The turning column of a wafer robot stands on this piece, which also works its soft end stop. Heights are from the reducer's output face.
- Reducer: a 29 mm recess and twelve M3 threads on a 40 mm circle. Inside, a 24 mm shaft spins and stands 1 mm proud.
- A 17 mm cable sleeve passes down the axis. Its barb, 0.3 mm proud of the 17 mm all round, snaps under an edge at height 2, and its collar rests at 12.
- A flag disc, 50.3 mm bore, three M2.5 screws on a 56 mm circle, has its top at height 5.
- A stop ring, 62 mm bore, turns freely on the foot from height 5 to 45.3. Its pocket, 39 mm in radius, holds two urethane arcs at 35 mm radius, heights 29.5 to 41.5, with 8.7 mm between their ends. The foot must squeeze either arc, with up to an estimated 80 N m.
- Column tube: 80 mm outside, 72.5 mm bore, from height 48; six radial M3 screws at 54.
- 300 a year.

Reducer, stop ring and tube share one axis, so I turn the foot from 6061-T6 bar and mill only the lug.

A 28.96 mm pilot centres it on the reducer, and a 72.46 mm spigot centres the tube. The 48 mm cup inside leaves room for the twelve screw heads on a 12 mm floor, and 12 mm of spigot wall for the tube's threads. Underneath, a 25 mm recess 2 mm deep clears the spinning shaft. Where this recess meets the 17 mm bore, I break the edge by only 0.1 mm, which leaves the sleeve's barb 0.2 mm of ledge. The 0.3 mm break of the other turned edges is as much as the barb stands out, so the barb would find a slope and no ledge.

The stop ring runs on a 61.8 mm body with 0.2 mm of play. A 79 mm collar at height 45.5 keeps it from climbing, again with 0.2 mm.

The lug stands between the two arcs. It is 9 mm wide, slightly more than their gap, so the stop has no slack. A squeezed arc pushes on it with 80 / 0.035 = 2,290 N, 3.8 mm above its root. On a root 15.5 mm tall that gives 2,290 x 3.8 / 209 = 42 MPa, without counting the collar that supports it from above.

CAD program (OpenSCAD, mm):

```openscad
// Column foot. Its lug lies between the bumpers of the stop ring.

$fn = 96;
eps = 0.01;

PITCH = [[2.5, 0.45], [3, 0.5]];
CLEAR_M3 = 3.4;
EDGE = 0.3; // broken edge and lead-in of turned pieces
LEDGE_EDGE = 0.1; // broken edge of the ledge that holds the cable sleeve's barb, which stands out 0.3
FIT = 0.04; // play of a pilot, off the shaft
DRILL_POINT = 0.3; // length of a 118 degree point, in drill diameters
DECK_TOP = 116;
FLAG_T = 1;
THETA_OUTPUT_Z = DECK_TOP + 20;
THETA_PILOT_D = 29;
THETA_PILOT_H = 0.8;
THETA_FLAG_Z = 140;
STOP_RING_D = 82;
STOP_POCKET_D = 78;
STOP_RING_PLAY = 0.2;
LUG_W = 9;
STOP_RING_Z = THETA_FLAG_Z + FLAG_T;
FOOT_LUG_Z = 166;
COLUMN_D = 80;
COLUMN_SEAT = 72.5;
COLUMN_SPIGOT_H = 12;
TUBE_Z = 184;
COLUMN_SCREW_ANGLES = [30:60:330];
COLUMN_ROW_Z = TUBE_Z + COLUMN_SPIGOT_H / 2;
FOOT_BOSS_D = 50;
FOOT_D = 62;
FOOT_CUP_D = 48;
FOOT_FLOOR_Z = THETA_OUTPUT_Z + 12;
FOOT_COLLAR_Z = TUBE_Z - 2.5;
LINER_D = 17;
ARM_ANGLE = -83.6;

module circle_of(d, count, start = 0)
    for (k = [0:count - 1])
        rotate(start + 360 * k / count) translate([d / 2, 0, 0]) children();

module from_outside(r, z, angles)
    for (a = angles)
        rotate(a) translate([r, 0, z]) rotate([0, 90, 0]) children();

// Corners (r, z) of one side of a half section. steps: (diameter, top) upward from z.
function side(z, steps) = [
    for (i = [0:len(steps) - 1])
        for (h = [i == 0 ? z : steps[i - 1][1], steps[i][1]])
            [steps[i][0] / 2, h]
];

function toward(b, n, distance) = b + (n - b) * distance / norm(n - b);

// Corners (r, z) of a half section. Square outer corners are broken, the one at ledge by less.
function turned_outline(z, outside, inside, ledge) =
    let (
        inner = side(z, inside),
        corners = concat(side(z, outside), [for (i = [len(inner) - 1:-1:0]) inner[i]]),
        n = len(corners)
    )
    [
        for (i = [0:n - 1])
            let (
                a = corners[(i + n - 1) % n],
                b = corners[i],
                c = corners[(i + 1) % n],
                convex = cross(b - a, c - b) > 0,
                edge = b == ledge ? LEDGE_EDGE : EDGE
            )
            each (convex && min(norm(a - b), norm(c - b)) > 3 * edge
                ? [toward(b, a, edge), toward(b, c, edge)]
                : [b])
    ];

module turned(z, outside, inside, ledge)
    rotate_extrude($fn = 240) polygon(turned_outline(z, outside, inside, ledge));

module drill(d, depth)
    translate([0, 0, -depth]) cylinder(d = d, h = depth + eps);

// A drilled hole that ends in the drill's point.
module blind(d, depth)
    rotate_extrude()
        polygon([[0, eps], [d / 2, eps], [d / 2, -depth], [0, -depth - DRILL_POINT * d]]);

function core_d(m) = round(20 * (m - lookup(m, PITCH))) / 20;

// A blind thread, with its core hole three pitches deeper.
module tap(m, depth) {
    drill(m, depth);
    blind(core_d(m), depth + 3 * lookup(m, PITCH));
}

// What is milled from a turned band to leave one lug; the cutter stays just off the turned body below it.
module beside_lug(body_d, angle, corner)
    offset(r = corner) offset(delta = -corner)
        difference() {
            circle(r = STOP_RING_D / 2 + 1 + corner, $fn = 240);
            circle(r = body_d / 2 + 0.2, $fn = 240);
            rotate(angle) translate([0, -LUG_W / 2]) square([STOP_RING_D, LUG_W]);
        }

module foot() {
    top = TUBE_Z + COLUMN_SPIGOT_H;
    outside = [
        [THETA_PILOT_D - FIT, THETA_OUTPUT_Z],
        [FOOT_BOSS_D, STOP_RING_Z],
        [FOOT_D - STOP_RING_PLAY, FOOT_LUG_Z],
        [STOP_POCKET_D - 0.6, FOOT_COLLAR_Z],
        [COLUMN_D - 1, TUBE_Z],
        [COLUMN_SEAT - FIT, top]
    ];
    inside = [[25, THETA_OUTPUT_Z + 2], [LINER_D, FOOT_FLOOR_Z], [FOOT_CUP_D, top]];
    ledge = [LINER_D / 2, THETA_OUTPUT_Z + 2]; // the cable sleeve's barb snaps under it

    difference() {
        turned(THETA_OUTPUT_Z - THETA_PILOT_H, outside, inside, ledge);

        translate([0, 0, FOOT_COLLAR_Z]) mirror([0, 0, 1])
            linear_extrude(FOOT_COLLAR_Z - FOOT_LUG_Z + eps) beside_lug(FOOT_D, -90, 4.2);

        translate([0, 0, FOOT_FLOOR_Z])
            circle_of(40, 12, 15) drill(CLEAR_M3, FOOT_FLOOR_Z - THETA_OUTPUT_Z + eps);

        translate([0, 0, STOP_RING_Z])
            circle_of(56, 3) rotate([0, 180, 0]) tap(2.5, 6);

        from_outside(COLUMN_SEAT / 2, COLUMN_ROW_Z, [for (a = COLUMN_SCREW_ANGLES) ARM_ANGLE + a])
            tap(3, 7.5);
    }
}

translate([0, 0, -THETA_OUTPUT_Z]) foot();
```
